A wheelchair's omni wheel, 250 mm across, carries large and small rollers in turn, 30° apart. This part holds one end of a small roller and the neighbouring end of a large one.

From the wheel's centre, y outward through the small roller's middle:
- Hub: a drum of 48 mm radius, and beside the part a flange of 64 mm radius, 8 mm thick, with an M5 thread parallel to the wheel's axis at (6.5, 57).
- Small roller: axis at y = 107, half length 26.5 with shim and 0.1 mm of float beyond it, radius 18 at its middle. Its axle has flats 6 mm apart and an M3 screw at x = 30.
- Large roller: axis at radius 96, half length 28, end radius 26. Its axle's shoulder is 11.6 mm from its middle, with a peg 7 × 3.5 mm. The roller's end is hollow: 30 mm wide at its floor, 10 mm from the roller's middle, and 43 mm at its mouth.
- A like part fills x < 0.
- A kerb puts 5.1 kN on the peg, toward the wheel's centre.

480 a year, wet.

The part must pass under the small roller, round the large roller's end and into its hollow. All of this lies in one plane, so it is a flat profile, laser-cut from 12 mm plate.

The large roller's end leaves a neck only 10 mm wide. The peg's load acts 25 mm from its middle: 5.1 kN × 25 mm / 203 mm³ = 630 MPa, and about 670 with the direct push. Past the bend, under the small roller, the part is only 8.9 mm deep, and the load acts 20.6 mm from its middle: 5.1 kN × 20.6 mm / 158 mm³ = 665 MPa, and about 690 with the direct push. Structural steel would yield. Quenched and tempered 42CrMo4, at 750 MPa or more in this thickness, only just holds, so the neck has 5 mm radii and the plate is ordered to that yield point.

The end face stands square to the large roller's axis and has a 7 mm blind hole for the peg. A ledge at y = 104 carries the flat of the small axle, with an M3 thread at x = 30. The top edge stays 0.5 mm clear of the small roller.

A laser holds only about ±0.2 mm in this plate, but the side has 0.05 mm to x = 0, and the small roller 0.1 mm of float. The foot at y = 48 rests on the drum, and the M5 screw has only 0.1 mm of play in its 5.2 mm hole. So four faces are cut 0.5 mm full and milled to ±0.03 mm: the foot, the side at x = 0.05, the end face, and the face at x = 26.6 from y = 97 up.

Holes are drilled and tapped in a jig, and the part is zinc-plated. The laser leaves a hard skin on the edges, which hydrogen from the plating can crack, so the part is baked at about 200 °C straight after plating.

The part in CadQuery (millimetres):

```python
"""Roller support."""

import math
import cadquery as cq

PAIRS = 6
SUPPORT_T = 12
LARGE_AT = 96
LARGE_SEAT = 10
SMALL_AT = 107
SMALL_HALF = 26
ROLLER_FLANGE = (18, 1)
ROLLER_SHIM = (10, 16, 0.5)
ROLLER_FLOAT = 0.1
AXLE_SCREW = 30
AXLE_FLAT = 6
AXLE_PEG = (7, 3.5)
SUPPORT_SCREW = (6.5, 57)
DRUM_R = 48
TRIPOD = 6.35  # 1/4-20 UNC
PITCH = {3: 0.5, 4: 0.7, 5: 0.8, 6: 1, TRIPOD: 1.27, 8: 1.25, 10: 1.5, 12: 1.75}


def polar(r, angle, about=(0, 0)):
    return about[0] + r * math.cos(math.radians(angle)), about[1] + r * math.sin(math.radians(angle))


def turn(point, angle, about=(0, 0)):
    """A point of a frame that is turned by angle and has its origin at about."""
    return polar(point[1], angle + 90, polar(point[0], angle, about))


def outline(*corners):
    """A polygon that starts at a sharp corner; a corner with a third number is rounded to that radius."""
    points = [cq.Vector(*c[:2]) for c in corners]
    wire = cq.Workplane("XY").moveTo(*corners[0])
    for k in range(1, len(corners)):
        corner, point = corners[k], points[k]
        if len(corner) == 2:
            wire = wire.lineTo(*corner)
            continue
        back = (points[k - 1] - point).normalized()
        on = (points[(k + 1) % len(points)] - point).normalized()
        half, r = math.acos(back.dot(on)) / 2, corner[2]
        start = point + back * (r / math.tan(half))
        middle = point + (back + on).normalized() * (r / math.sin(half) - r)
        end = point + on * (r / math.tan(half))
        wire = wire.lineTo(start.x, start.y).threePointArc((middle.x, middle.y), (end.x, end.y))
    return wire.close()


def blind(d, depth, at, inward):
    """A drilled hole that ends in the drill's point; it starts at a point of the XY plane and runs inward."""
    plane = cq.Plane(origin=(*at, 0), xDir=(0, 0, 1), normal=(-inward[1], inward[0], 0))
    return (
        cq.Workplane(plane)
        .polyline([(0, 0), (d / 2, 0), (d / 2, depth), (0, depth + 0.3 * d)])
        .close()
        .revolve(360, (0, 0), (0, 1))
    )


def tap_drill(d):
    return round(d - PITCH[d] + 0.01, 1)


def from_large(s, q):
    """A point given along the large roller's axis and outward of it, in the small roller's frame."""
    return turn((-s, LARGE_AT + q), -180 / PAIRS)


LARGE_END = LARGE_SEAT + ROLLER_FLANGE[1]
SUPPORT_FACE, SMALL_FACE = [end + ROLLER_FLOAT + ROLLER_SHIM[2] for end in (LARGE_END, SMALL_HALF)]


def make_roller_support():
    """Rises under a small roller and reaches into the hollow of the large one; y is outward from the hub."""
    ledge = SMALL_AT - AXLE_FLAT / 2
    support = outline(
        (0.05, DRUM_R), (13, DRUM_R), (13, 66, 6), (9.6, 75.8, 5), (12.6, 80.8, 5),
        (*from_large(SUPPORT_FACE, -13), 1), from_large(SUPPORT_FACE, 8), (36, ledge),
        (SMALL_FACE, ledge), (SMALL_FACE, 91.1, 1), (14, 89.1), (2, 88.4, 3), (0.05, 82),
    ).extrude(SUPPORT_T / 2, both=True)

    screw = cq.Workplane("XY").center(*SUPPORT_SCREW).circle(5.2 / 2).extrude(SUPPORT_T, both=True)
    peg = blind(AXLE_PEG[0], AXLE_PEG[1] + 0.3, from_large(SUPPORT_FACE, 0), polar(1, 180 - 180 / PAIRS))

    # Blind thread, drilled three pitches deeper.
    drill = blind(tap_drill(3), 5 + 3 * PITCH[3], (AXLE_SCREW, ledge), (0, -1))
    thread = cq.Workplane("XZ", origin=(AXLE_SCREW, ledge, 0)).circle(3 / 2).extrude(5)

    return support.cut(screw).cut(peg).cut(drill).cut(thread)


result = make_roller_support()
```
